- Fixed axle on which a robot's 40 kg camera head pans endlessly.
- Datum: underside of the base plate, heights upward.
- Plate: 19 thick, 60 bore, four M6 threads from below on a 74 circle. This joint needs an O-ring.
- Turning head: seal for a 55 shaft at 22 to 30; bearings of 50 bore at 32 to 39 and 69 to 76; between them a flame sleeve, bore 50.2, 26 long.
- Fixed gear wheel: bore 40, at 76 to 90, key 5 x 5 x 12, held by a 40 circlip.
- Slip ring: body 22 across, hanging from a flange at 96 by three M3 screws on a 31 circle. Leads come from below.
- Loads: 13 N m on the wheel; 314 N sideways at 173; an explosion lifts the head with 2.9 kN.
- Damp below the seal. 60 a year.

Everything on this axle must run true, above all the 0.2 mm flame gap. I turn it from 304 bar with all seats in one chucking.

Its flange, 88 by 10, sits under the base plate. An explosion that lifts the head then presses the flange against the plate and doesn't load the four screws. The diameters step down from 60 to 55, 50 and 40, so each piece slides on from above. The 55 step carries the lower bearing. The gear wheel and a circlip in a 37.5 groove hold the upper one down.

The side load bends the spindle with about 43 N m at the lower bearing, under 4 MPa on 50 outside and 22.5 inside. That bore takes the slip ring and the leads. At 13 N m the key pushes with 650 N, about 31 MPa on the keyway's side. An O-ring groove in the 60 pilot seals the plate.

The part in build123d (millimetres):

```python
"""Spindle. z is the height above the ground under the robot; the underside of the base plate, the brief's datum, lies at z = 614."""

import math
from build123d import *

PITCH = {3: 0.5, 4: 0.7, 5: 0.8, 6: 1, 8: 1.25, 10: 1.5}  # ISO 261 coarse
CLEAR = {3: 3.4, 4: 4.5, 5: 5.5, 6: 6.6, 8: 9, 10: 11}  # ISO 273 medium
LEAD = 0.5  # lead-in chamfer
SLIP = 0.04  # play of spigots and keyed seats
RELIEF = 4
RELIEF_DEEP = 2.4
BASE_TOP = (617, 633)
SPINDLE_FLANGE, SPINDLE_PCD, SPINDLE_PILOT, SPINDLE_BORE, SPINDLE_RING_Z, SPINDLE_TOP = (88, 10), 74, 60, 22.5, 627, 710
TURRET_Z = (635, 673, 690)
PAN_SEAL = (55, 72, 8)
PAN_BEARING = (50, 65, 7)
PAN_BEARING_Z = (646, 683)
PAN_SEAT = 40
PAN_WHEEL_H = 14
PAN_KEY = (5, 5, 12)
PAN_CLIP, PAN_CLIP_SLOT = (40, 37.5, 1.75), 1.85  # DIN 471
SLIP_RING_PCD = 31
DOWN = (Align.CENTER, Align.CENTER, Align.MAX)


def outline(*corners):
    """A face through (x, y) corners. A third number rounds that corner, or chamfers it if negative."""
    points, edges, ends = [Vector(c[:2]) for c in corners], [], []
    for k, (p, corner) in enumerate(zip(points, corners)):
        a, b = (points[k - 1] - p).normalized(), (points[(k + 1) % len(points)] - p).normalized()
        size, half = corner[2] if len(corner) > 2 else 0, math.radians(a.get_angle(b)) / 2
        back = size / math.tan(half) if size > 0 else -size
        ends.append((p + a * back, p + (a + b).normalized() * (size / math.sin(half) - size) if size > 0 else None, p + b * back))
    for (start, middle, end), following in zip(ends, ends[1:] + ends[:1]):
        if middle is not None:
            edges.append(Edge.make_three_point_arc(start, middle, end))
        elif start != end:
            edges.append(Edge.make_line(start, end))
        if end != following[0]:
            edges.append(Edge.make_line(end, following[0]))
    face = Face(Wire(edges))
    return face if face.normal_at().Z > 0 else -face


def section(*corners):
    """Half the section of a round piece about z, from (diameter, z) corners."""
    return Plane.XZ * outline(*[(c[0] / 2, *c[1:]) for c in corners])


def bore(d, depth):
    """A hole down from each place."""
    Cylinder(d / 2, depth, align=DOWN, mode=Mode.SUBTRACT)


def tapped(d, depth):
    """A blind coarse thread down from each place, with its pilot hole."""
    bore(d, depth)
    bore(round(d - PITCH[d], 1), depth + 1.6 * PITCH[d])


def circle(pcd, count, start=0):
    return [(pcd / 2 * math.cos(a), pcd / 2 * math.sin(a)) for a in (math.radians(start + 360 * k / count) for k in range(count))]


def relief(d, start):
    """Corners of an O-ring's groove in a diameter d, from start upward."""
    return [(d - 2 * RELIEF_DEEP, start), (d - 2 * RELIEF_DEEP, start + RELIEF)]


seat, (flange_d, flange_t) = BASE_TOP[0] - 3, SPINDLE_FLANGE
step, clip = TURRET_Z[2] - 0.2, TURRET_Z[2] + PAN_WHEEL_H
with BuildPart() as spindle:
    revolve(section((SPINDLE_BORE, seat - flange_t, -1.5), (flange_d, seat - flange_t, -1), (flange_d, seat, -LEAD), (SPINDLE_PILOT - SLIP, seat), (SPINDLE_PILOT - SLIP, SPINDLE_RING_Z),
                    *relief(SPINDLE_PILOT, SPINDLE_RING_Z), (SPINDLE_PILOT - SLIP, SPINDLE_RING_Z + RELIEF), (SPINDLE_PILOT - SLIP, BASE_TOP[1], -LEAD),
                    (PAN_SEAL[0], BASE_TOP[1]), (PAN_SEAL[0], PAN_BEARING_Z[0], -1), (PAN_BEARING[0], PAN_BEARING_Z[0]), (PAN_BEARING[0], step, -LEAD), (PAN_SEAT - SLIP, step),
                    (PAN_SEAT - SLIP, clip), (PAN_CLIP[1], clip), (PAN_CLIP[1], clip + PAN_CLIP_SLOT), (PAN_SEAT - SLIP, clip + PAN_CLIP_SLOT), (PAN_SEAT - SLIP, SPINDLE_TOP, -LEAD),
                    (SPINDLE_BORE, SPINDLE_TOP, -LEAD)), Axis.Z)
    with BuildSketch(Plane.YZ.offset(PAN_SEAT / 2 - 3)):
        with Locations((0, TURRET_Z[2] + PAN_WHEEL_H / 2)):
            SlotOverall(PAN_KEY[2], PAN_KEY[0], rotation=90)
    extrude(amount=3, mode=Mode.SUBTRACT)
    with Locations(*[(x, y, seat) for x, y in circle(SPINDLE_PCD, 4, 45)]):
        bore(CLEAR[6], flange_t)
    with Locations(*[(x, y, SPINDLE_TOP) for x, y in circle(SLIP_RING_PCD, 3, 60)]):
        tapped(3, 7)

result = spindle.part
```
